On the fixed 40 mm tube of a robot's wheel hub, a ball bearing and a crossed roller bearing sit side by side, and a nut on the tube clamps both inner rings in one stack. Something must keep these rings 3 mm apart and pass the clamping force from one to the other. The inner rings are 43.8 and 43.5 mm across their outsides. The parts that turn round them leave a bore of 47.5 mm. The space is sealed and greased, and 600 pieces are needed a year.

All that is asked is a plain distance of 3 mm that touches only the still rings. I turn it from 6061 tube and part it off to length, with both faces square, because a skewed face would tilt the rings.

The bore is 40.1 mm and slides over the 40 mm tube without a press. The outside is 43.5 mm, no wider than the smaller inner ring, so the spacer can't rub on rollers or cage. To the turning parts 2 mm remain all round.

Its section is π/4 × (43.5² − 40.1²) = 223 mm². At a yield of about 240 MPa it would carry some 53 kN, far more than a thin nut on the tube gives, so steel would add only weight.

CAD program (OpenSCAD, mm):

```openscad
// Hub spacer.

$fn = 96;

ROLLER_Y = 158;

eps = 0.01;

module ring(inner, outer, z0, z1) {
    difference() {
        translate([0, 0, z0])
            cylinder(d = outer, h = z1 - z0);
        translate([0, 0, z0 - eps])
            cylinder(d = inner, h = z1 - z0 + 2 * eps);
    }
}

ring(40.1, 43.5, 0, ROLLER_Y - 155);
```
